- Lifts one corner of a 60 g toy quadcopter; turns clockwise seen from above.
- Thrust: 24 g at 28,000 rpm.
- Motor: 0.8 mN m rated, 1.35 mN m at peak.
- Shaft: 1.0 mm across, ending 4.0 mm above the roof of the motor housing. The propeller must clear that roof.
- The user pushes it on and pulls it off by hand. It must not slip or fly off between.
- Folded along its arm for carrying, it may be up to 70 mm across.
- It strikes walls, furniture and grass, and must not shatter.
- 400,000 a year.

Diameter is settled by the motor. At 56 mm I expect 24 g for 1.05 mN m. That is above the rated 0.8 mN m, so full thrust is for short bursts; hovering takes 15 g a propeller, and about 0.66 mN m. Torque goes with the fifth power of diameter, so 62 mm would need 1.7 mN m, beyond the motor's peak.

I mould it in polypropylene, which bends in a crash and stretches over a shaft without cracking. The bore is 0.95 ±0.03 mm, so it is always 0.02 to 0.08 mm tight. It is blind and 3.7 mm deep: the shaft's end stops the hub 0.3 mm above the housing.

The two blades have a pitch of 22 mm, and are widest, 7.7 mm, at 15 mm radius. Toward the hub the twist is capped at a slope of 0.5. Blades are 0.7 to 0.8 mm thick. One weighs about 0.12 g, which at full speed pulls with some 15 N. Over about 2.3 mm² at the root that is 7 MPa, well within the material. Grip on the shaft remains to be tested.

The model, in CadQuery:

```python
"""Propeller CW. z = 0 is the hub's underside, 0.3 mm above the roof of the motor housing.
SHAFT_OUT is measured from the motor's face, which lies under that roof, WALL thick."""

import math
import cadquery as cq

WALL = 1.0
SHAFT_OUT = 5.0
PROP_HUB_D, PROP_HUB_H, PROP_GAP, BLADE_Z, PROP_PITCH, PROP_BORE = 4.6, 6.1, 0.3, 3.3, 22, 0.95
BLADE = [(1.5, 2.6), (3.2, 3.1), (6, 5.3), (10, 7.0), (15, 7.7), (20, 7.2), (24, 5.7), (26.3, 3.9), (27.5, 2.2), (28, 0.9)]
BLADE_T, BLADE_CAMBER, BLADE_NOSE = 0.72, 0.03, 0.35


def blade_slope(radius, hand):
    return hand * min(PROP_PITCH / (2 * math.pi * radius), 0.5)


def blade_section(radius, chord, hand):
    """The closed wire of the blade's section at a radius."""
    slope, nose = blade_slope(radius, hand), min(BLADE_NOSE, chord / 3)
    y, arch = chord / 2 - nose, 2 * BLADE_CAMBER * chord
    tip = y + nose * 4 / 3

    def at(y, up, lift=0.0):
        return (y, BLADE_Z + slope * y + up * BLADE_T / 2 * math.hypot(1, slope) + lift)

    return (
        cq.Workplane("YZ", origin=(radius, 0, 0))
        .bezier([at(y, -1), at(tip, -1), at(tip, 1), at(y, 1)])
        .bezier([at(y, 1), at(0, 1, arch), at(-y, 1)])
        .bezier([at(-y, 1), at(-tip, 1), at(-tip, -1), at(-y, -1)])
        .bezier([at(-y, -1), at(0, -1, arch / 2), at(y, -1)])
        .wire()
        .val()
    )


hand = -1

sections = [blade_section(radius, chord, hand) for radius, chord in BLADE]
blade = cq.Workplane(obj=cq.Solid.makeLoft(sections))

r = PROP_HUB_D / 2
dome = r - 0.05
hub = (
    cq.Workplane("XZ")
    .moveTo(0, 0)
    .lineTo(r - 0.1, 0)
    .lineTo(r, BLADE_Z)
    .lineTo(r, PROP_HUB_H - dome)
    .tangentArcPoint((r - dome, PROP_HUB_H), relative=False)
    .lineTo(0, PROP_HUB_H)
    .close()
    .revolve(360, (0, 0, 0), (0, 1, 0))
)

bore_depth = SHAFT_OUT - WALL - PROP_GAP
bore = (
    cq.Workplane("XZ")
    .polyline([(0, 0), (PROP_BORE / 2 + 0.3, 0), (PROP_BORE / 2, 0.3), (PROP_BORE / 2, bore_depth), (0, bore_depth)])
    .close()
    .revolve(360, (0, 0, 0), (0, 1, 0))
)

result = (
    hub
    .union(blade)
    .union(blade.rotate((0, 0, 0), (0, 0, 1), 180))
    .cut(bore)
)
```
